Electricians open a motor's terminal box to change the supply voltage, and it must be tight against dust and splashes again when they close it. Design the seal under its lid.

From the box's centre: the rim is 96 mm square outside and 3 mm wide. Four M4 screws stand at ±41.5 mm both ways, in corner bosses of 4.5 mm radius. The lid has metal stops in its corners, wherever |x| + |y| exceeds 84.5 mm, and they hold lid and rim 1.6 mm apart. Water may reach the screws from outside, but must not get from there into the box. One per motor makes 6,000 a year.

Water can follow the screws, so the sealing line has to pass on their inner side. The gasket is one closed ring: straight bands 5 mm wide along the 3 mm rim, which leaves some error for placing, and corners that swing inward round the screws. There 3.45 mm of rubber remains between the screw's notch and the ring's inner edge. Only 2.25 mm of that lies on the boss; the rest hangs over the box's opening and seals nothing.

Its outer corners are cut off at |x| + |y| = 84 mm, just short of the metal stops, so no rubber gets caught under them.

Sheet of 2 mm is squeezed to 1.6 mm, a fifth, each time the lid is closed down on its stops. Nitrile rubber, cut on a steel-rule die, is enough for a flat ring like this.

CAD program (OpenSCAD, mm):

```openscad
// Lid gasket.

$fn = 96;

CLEAR_4 = 4.5;
BOX_W = 96;
GASKET_T = 2;
GASKET_WEB = 4.5;
LID_STOP = 84.5;
BOX_BOSS_D = 10;
LID_SCREW = 41.5;
LID_SCREWS = [for (x = [-LID_SCREW, LID_SCREW], y = [-LID_SCREW, LID_SCREW]) [x, y]];

module rounded_square(size, r) {
    offset(r = r)
        square(size - 2 * r, center = true);
}

// The opening of box, gasket and lid, round the four corner screws.
module box_room(wall, boss_d) {
    offset(r = 1.8) offset(delta = -1.8)
        difference() {
            square(BOX_W - 2 * wall, center = true);
            for (p = LID_SCREWS)
                translate([p[0] + sign(p[0]) * boss_d / 2, p[1] + sign(p[1]) * boss_d / 2])
                    rounded_square(2 * boss_d, boss_d / 2);
        }
}

linear_extrude(height = GASKET_T)
    difference() {
        intersection() {
            square(BOX_W + 1, center = true);
            circle(r = LID_STOP - 0.5, $fn = 4);  // it passes inside the screws
        }
        box_room(GASKET_WEB, BOX_BOSS_D + 1.4);
        for (p = LID_SCREWS)
            translate(p)
                circle(d = CLEAR_4);
    }
```
